A household robot's lift motor drives a vertical screw through a coupling that turns at up to 900 rpm. Loose leads and a mechanic's fingers must be kept off it.

Datum: the screw's axis, and the top of the foot plate.
- The coupling is 30 mm in diameter and stands from 2 to 36 mm above the foot plate.
- It sits half inside a column trough that is 56 mm wide. The column's flat front face lies 2.5 mm behind the axis.
- That face has two M4 threads, 40 mm either side of the axis and 29 mm up.
- The foot plate is 15.88 mm thick and has a 50 mm bore round the axis. The motor's pilot fills the lowest 3 mm of it; the rest is open.
- A bearing block closes the space from 57 mm up.
- A fixed strip passes 40 mm in front of the axis.
- No load beyond a hand's push. Dry indoor air.
- It must come off from the front for access to the coupling's set screws.
- 100 a year.

The column already shields the back and sides of the coupling, so only the half that stands out of the trough needs a cover. A hat section does that: laser-cut 5052 sheet, 1.52 mm thick, with four bends. At a hundred a year it needs no tool of its own.

The inside is 56 mm wide, in line with the trough, and its front wall stands 19 mm ahead of the axis. That leaves 4 mm to the coupling in front and 13 mm at each side. The outside ends about 20.5 mm ahead, well short of the strip.

The flanges reach 46 mm from the centre. Their 4.5 mm holes sit 10.5 mm from the upright walls, so an M4 button head clears the bend. The guard is 55 mm tall and leaves 1 mm to the foot plate and 1 mm to the bearing block, too little for a lead to slip through, except in front. There the foot plate's bore reaches 25 mm ahead of the axis, 4.5 mm past the guard, and a thin lead can get under the front wall to the coupling. The guard can't reach over the bore instead. With the strip in place it has to slide aside through the 25 mm between coupling and strip; it is 23 mm deep, and over the bore it would be at least 29 mm. So the foot plate's designer is asked to narrow the bore to 36 mm above its lowest 4 mm, which take the motor's pilot. Its edge then lies 1 mm behind the inside of the front wall, and the guard stays as it is. Until the plate has the narrower bore, the guard alone doesn't keep thin leads off the coupling. Two screws from the front release it.

The part in FreeCAD (millimetres):

```python
"""Coupling guard. The screw's axis stands at x = 0, y = 103, and the top of the foot plate at z = 285.88; the front is toward -y."""

import FreeCAD as App
import Part
from FreeCAD import Vector
import math

LIFT_RANGE = (-530, 20)
SKIN_T = 1.52
FOOT_T = 15.88
CLEAR = {3: 3.4, 4: 4.5, 5: 5.5, 6: 6.6, 8: 9}
BAR_Z = 1000
DECK_Z = 270
SEAT_Y = 106
TROUGH_HALF = 28
COLUMN_Z = DECK_Z + FOOT_T
RAIL_SPREAD = 40
SEAT_STOCK = 0.5
CARRIAGE_Z = (-100, 35)
BUFFER_H = 3
LOWER_BLOCK_Z = BAR_Z + LIFT_RANGE[0] + CARRIAGE_Z[0] - BUFFER_H
BEARING_BLOCK_H = 24
GUARD_Y, GUARD_HALF, GUARD_SCREW_Z = 84, 46, 315
BEND_R = 2

RAW_Y = SEAT_Y - SEAT_STOCK
GUARD_HOLES = [(s * RAIL_SPREAD, GUARD_SCREW_Z) for s in (-1, 1)]


def rounded_face(corners, z):
    """A face at height z through square (x, y, radius) corners; radius 0 leaves a corner sharp."""
    points = [Vector(x, y, z) for x, y, r in corners]
    starts, ends, arcs = [], [], []
    for k, p in enumerate(points):
        r = corners[k][2]
        back = (points[k - 1] - p).normalize()
        ahead = (points[(k + 1) % len(points)] - p).normalize()
        start, end = p + back * r, p + ahead * r
        middle = p + (back + ahead) * (r * (1 - math.sqrt(0.5)))
        starts.append(start)
        ends.append(end)
        arcs.append(Part.Arc(start, middle, end).toShape() if r else None)
    edges = []
    for k in range(len(points)):
        edges.append(Part.LineSegment(ends[k - 1], starts[k]).toShape())
        if arcs[k]:
            edges.append(arcs[k])
    return Part.Face(Part.Wire(edges))


def make_coupling_guard():
    outer_r = BEND_R + SKIN_T
    # right halves of the sheet's two faces, from the flange's edge to the trough
    rear = [
        (GUARD_HALF, RAW_Y, 0),
        (TROUGH_HALF, RAW_Y, outer_r),
        (TROUGH_HALF, GUARD_Y, BEND_R),
    ]
    front = [
        (GUARD_HALF, RAW_Y - SKIN_T, 0),
        (TROUGH_HALF + SKIN_T, RAW_Y - SKIN_T, BEND_R),
        (TROUGH_HALF + SKIN_T, GUARD_Y - SKIN_T, outer_r),
    ]
    section = (
        rear
        + [(-x, y, r) for x, y, r in rear[::-1]]
        + [(-x, y, r) for x, y, r in front]
        + front[::-1]
    )
    height = LOWER_BLOCK_Z - BEARING_BLOCK_H - COLUMN_Z - 2
    guard = rounded_face(section, COLUMN_Z + 1).extrude(Vector(0, 0, height))
    for x, z in GUARD_HOLES:
        guard = guard.cut(Part.makeCylinder(CLEAR[4] / 2, SKIN_T + 2, Vector(x, RAW_Y + 1, z), Vector(0, -1, 0)))
    return guard


result = make_coupling_guard()
Part.show(result)
```
